Two of these side members, with their inner faces 4 mm apart, form the handle and both heads of a ratcheting ring wrench and carry its wheels and rivets. From the small wheel's axis, hubs of 15.35 and 17.85 mm diameter turn at 0 and 118 mm, each reaching 2 mm past the inner face with a 0.2 mm root fillet, and 3.5 mm rivet tenons pass through at 15.3, 40.75, 75.75 and 101.2 mm; toothed rims of 19.4 and 22.2 mm diameter, pawls on the two end rivets that swing out to 7.2 mm off the line of centres, springs that reach 5.1 mm off it, and a spacer 10.8 mm wide between the pawls, must stay covered, within heads of 22 and 25 mm and a length of 155 mm. At 20 N m each member takes 1.21 kN between hub and nearest rivet and half of a 200 N hand pull 100 mm from the wheel, once twice as much, in a damp, oily workshop; 40,000 are needed a year.

The narrow ring round each hub decides the material: C45 strip, pierced and blanked, hardened to 42 HRC and plated against damp. At 1.9 mm thick it supports nearly the whole hub and leaves the hub 0.1 mm proud.

The bores are reamed to 15.5 and 18 mm, for 0.15 mm of running play. Their inner edges are chamfered 0.2 mm to clear the hubs' root fillets. Heads of 20 and 22.5 mm cover the teeth and leave a ring 2.25 mm wide. Its mean tension is 1,210 / (2 × 2.25 × 1.9) = 142 MPa; bending adds several times that, so the ring needs a load test.

The 11 mm shank covers the springs and the spacer, and flares into the heads through 6 mm radii; the flares cover the pawls. Where it starts, the pair sees about 200 MPa in bending. The outline is symmetric about the line of centres, so one die makes both sides, with the 0.5 mm rounded edge always outward.

The model, in CadQuery:

```python
"""Plate. Inner face on z = 0, small bore at the origin. It is symmetric, so the lower plate is the same piece turned over."""

import cadquery as cq
from math import acos, atan2, cos, hypot, sin

SMALL = dict(x=0, d=20, bore=15.5, neck=22.5, pivot=15.3)
LARGE = dict(x=118, d=22.5, bore=18, neck=23.5, pivot=16.8)
HEADS = (SMALL, LARGE)
PLATE_T = 1.9  # stock strip
SHANK_W = 11
NECK_R = 6
EDGE_R = 0.5  # the outer edge is rounded no more than blanking and tumbling leave it
RIVET_D = 3.5  # the tenons fill the plates' holes once they are set
BODY_RIVET_PITCH = 35  # centred between the pawls' rivets, so that the spacer fits either way round
PAWL_RIVET_X = (SMALL["x"] + SMALL["pivot"], LARGE["x"] - LARGE["pivot"])
BODY_RIVET_X = tuple((sum(PAWL_RIVET_X) + side * BODY_RIVET_PITCH) / 2 for side in (-1, 1))
RIVET_X = sorted(BODY_RIVET_X + PAWL_RIVET_X)
HUB_ROOT_R = 0.2  # the bores' inner edges are chamfered to clear it


def flare(head):
    """Point where the line from the neck touches the head, seen from the head's centre."""
    r = head["d"] / 2
    angle = atan2(SHANK_W / 2, head["neck"]) + acos(r / hypot(head["neck"], SHANK_W / 2))
    return r * cos(angle), r * sin(angle)


small_x, small_y = flare(SMALL)
large_x, large_y = flare(LARGE)

plate = (
    cq.Workplane("XY")
    .moveTo(SMALL["x"] + small_x, small_y)
    .threePointArc((SMALL["x"] - SMALL["d"] / 2, 0), (SMALL["x"] + small_x, -small_y))
    .lineTo(SMALL["x"] + SMALL["neck"], -SHANK_W / 2)
    .lineTo(LARGE["x"] - LARGE["neck"], -SHANK_W / 2)
    .lineTo(LARGE["x"] - large_x, -large_y)
    .threePointArc((LARGE["x"] + LARGE["d"] / 2, 0), (LARGE["x"] - large_x, large_y))
    .lineTo(LARGE["x"] - LARGE["neck"], SHANK_W / 2)
    .lineTo(SMALL["x"] + SMALL["neck"], SHANK_W / 2)
    .close()
    .extrude(PLATE_T)
)
plate = (
    plate.edges("|Z")
    .filter(lambda e: abs(abs(e.Center().y) - SHANK_W / 2) < 0.01)
    .fillet(NECK_R)
)
plate = plate.faces(">Z").edges().fillet(EDGE_R)

for head in HEADS:
    plate = (
        plate.faces("<Z")
        .workplane(origin=(head["x"], 0, 0))
        .cskHole(head["bore"], head["bore"] + 2 * HUB_ROOT_R, 90)
    )

plate = (
    plate.faces(">Z")
    .workplane(origin=(0, 0, 0))
    .pushPoints([(x, 0) for x in RIVET_X])
    .hole(RIVET_D)
)

result = plate
```
